- Job: the lower plate of a small four-wheeled robot. It carries drives, battery and circuit boards.
- Datum: robot's middle, x forward. Top face 32 mm above the floor.
- Wheels: 100 mm diameter, axles at x ±119.5 and 50 above the floor, between y ±110 and ±160. Motors: 76 mm diameter, between y ±77.5 and ±100.
- Motor brackets, on top, x ±88.5 to ±150.5, y ±51.5 to ±77.5: M4 threads at x ±94.5 and ±144.5, y ±56 and ±65; 3 mm dowels at the same x, y ±72.5.
- Columns, M4 tapped: (±36, ±147.5), (±196, ±147.5), (±247.5, ±37.5), (±247.5, ±95).
- Battery guides, M3: (±25.5, ±82), (±25.5, ±111).
- Backplane, 12 above the top face, M3: x ±56, ±70, ±217 at y ±57.5; x 0, ±56, ±117.5, ±175.5 at y 0.
- Light boards above follow 520 × 320, corners R60.
- Load: 54 N up at one wheel.
- After the drives, assembly is from above.
- 20 a year.

The plate must carry bending from the wheels and locate some sixty fastenings. I take 3 mm 5052 sheet, laser-cut and powder-coated. If only 62 mm of width under a bracket works, 54 N on an 83.5 mm arm gives 48 MPa, well under the yield of about 160 MPa.

The outline follows the light boards. Each wheel gets a notch 115 mm long, starting 7 mm inside the wheel. A narrower one, 80 mm wide, runs on inward for the motor, to 0.5 mm past the bracket's face, so the motor can't touch the sheet.

Columns, guides and backplane stand on pressed-in studs and standoffs, so nobody has to reach underneath later. Their holes are 4, 3 and 4.2 mm. Bracket screws have 4.5 mm clearance holes. One dowel of each bracket enters a round 3.3 mm hole and the other a slot, which takes up errors in their spacing. The outline is chamfered 0.5 mm on both faces for the hands.

The part in FreeCAD (millimetres):

```python
"""Base. The origin is the robot's middle, on the plate's underside, 29 above the floor."""

import FreeCAD as App
import Part
from FreeCAD import Vector

LENGTH, WIDTH, CORNER, PLATE = 520, 320, 60, 3
EDGE_BREAK = 0.5  # on both faces, all round the outline and its notches
SIDE_POST, CORNER_POST, END_POST_X, END_POST_Y = (36, 147.5), (196, 147.5), 247.5, (37.5, 95)
WHEEL_NOTCH, WHEEL_NOTCH_Y, MOTOR_NOTCH = 115, 103, 80
BAY_X = 25.5
M4_CLEAR = 4.5
POST_STUD_D = 4
GUIDE_STUD_D = 3
STANDOFF_D = 4.2
AXLE_X = 119.5
WHEEL_W = 50
MOTOR_L = 22.5
ADAPTER_T = 10
BRACKET_R = 31
EAR_W = 12
EAR_HOLES = (12.5, 21.5)
DOWEL_AT = 5
DOWEL_D = 3
MOTOR_Y = WIDTH / 2 - WHEEL_W - ADAPTER_T - MOTOR_L
EAR_X = BRACKET_R - EAR_W / 2
SPACER_Y, RAIL_POSTS, FRAME_POST, PROP_X = 57.5, (70, 217), 56, (0, 56, 117.5, 175.5)
GUIDE_STUDS = (82, 111)
CORNERS = [(1, -1), (-1, -1), (1, 1), (-1, 1)]
SIDES = (1, -1)


def four(x, y):
    return [(sx * x, sy * y) for sx, sy in CORNERS]


def rounded_plate(length, width, radius, x=0, y=0):
    box = Part.makeBox(length, width, PLATE, Vector(x - length / 2, y - width / 2, 0))
    return box.makeFillet(radius, upright_edges(box))


def upright_edges(shape):
    return [e for e in shape.Edges if abs(e.CenterOfMass.z - PLATE / 2) < 0.01]


def slot(length, width, x, y):
    r = width / 2
    c = length / 2 - r
    wire = Part.Wire([
        Part.LineSegment(Vector(-c, -r, 0), Vector(c, -r, 0)).toShape(),
        Part.Arc(Vector(c, -r, 0), Vector(c + r, 0, 0), Vector(c, r, 0)).toShape(),
        Part.LineSegment(Vector(c, r, 0), Vector(-c, r, 0)).toShape(),
        Part.Arc(Vector(-c, r, 0), Vector(-c - r, 0, 0), Vector(-c, -r, 0)).toShape(),
    ])
    return Part.Face(wire).extrude(Vector(0, 0, PLATE)).translated(Vector(x, y, 0))


POSTS = four(*SIDE_POST) + four(*CORNER_POST) + four(END_POST_X, END_POST_Y[0]) + four(END_POST_X, END_POST_Y[1])
LONG_SPACERS = four(FRAME_POST, SPACER_Y) + four(RAIL_POSTS[0], SPACER_Y) + four(RAIL_POSTS[1], SPACER_Y)
PROPS = [(x, 0) for x in sorted({s * x for x in PROP_X for s in SIDES})]
BRACKET_HOLES = [(sx * AXLE_X + s * EAR_X, sy * (MOTOR_Y - z)) for sx, sy in CORNERS for s in SIDES for z in EAR_HOLES]
GUIDE_HOLES = [(sx * BAY_X, sy * y) for sx, sy in CORNERS for y in GUIDE_STUDS]

base = rounded_plate(LENGTH, WIDTH, CORNER)
notches = []
for x, y in four(AXLE_X, WIDTH / 2):
    notches.append(rounded_plate(WHEEL_NOTCH, WIDTH - 2 * WHEEL_NOTCH_Y, 1.5, x, y))
    notches.append(rounded_plate(MOTOR_NOTCH, WIDTH - 2 * MOTOR_Y + 1, 1.5, x, y))
base = base.cut(notches).removeSplitter()
mouths = [
    e for e in upright_edges(base)
    if abs(e.CenterOfMass.y) > WIDTH / 2 - 0.01 and abs(e.CenterOfMass.x) < LENGTH / 2 - CORNER - 1
]
base = base.makeFillet(1, mouths)
base = base.makeChamfer(EDGE_BREAK, [e for e in base.Edges if abs(e.CenterOfMass.z - PLATE / 2) > PLATE / 2 - 0.01])

holes = []
for places, d in (
    (BRACKET_HOLES, M4_CLEAR),
    (POSTS, POST_STUD_D),
    (GUIDE_HOLES, GUIDE_STUD_D),
    (LONG_SPACERS + PROPS, STANDOFF_D),
):
    holes += [Part.makeCylinder(d / 2, PLATE, Vector(x, y, 0)) for x, y in places]
# a hole and a slot for each bracket's dowels
for x, y in four(AXLE_X + EAR_X, MOTOR_Y - DOWEL_AT):
    holes.append(Part.makeCylinder(DOWEL_D / 2 + 0.15, PLATE, Vector(x, y, 0)))
for x, y in four(AXLE_X - EAR_X, MOTOR_Y - DOWEL_AT):
    holes.append(slot(DOWEL_D + 1.3, DOWEL_D + 0.3, x, y))

result = base.cut(holes)
Part.show(result)
```
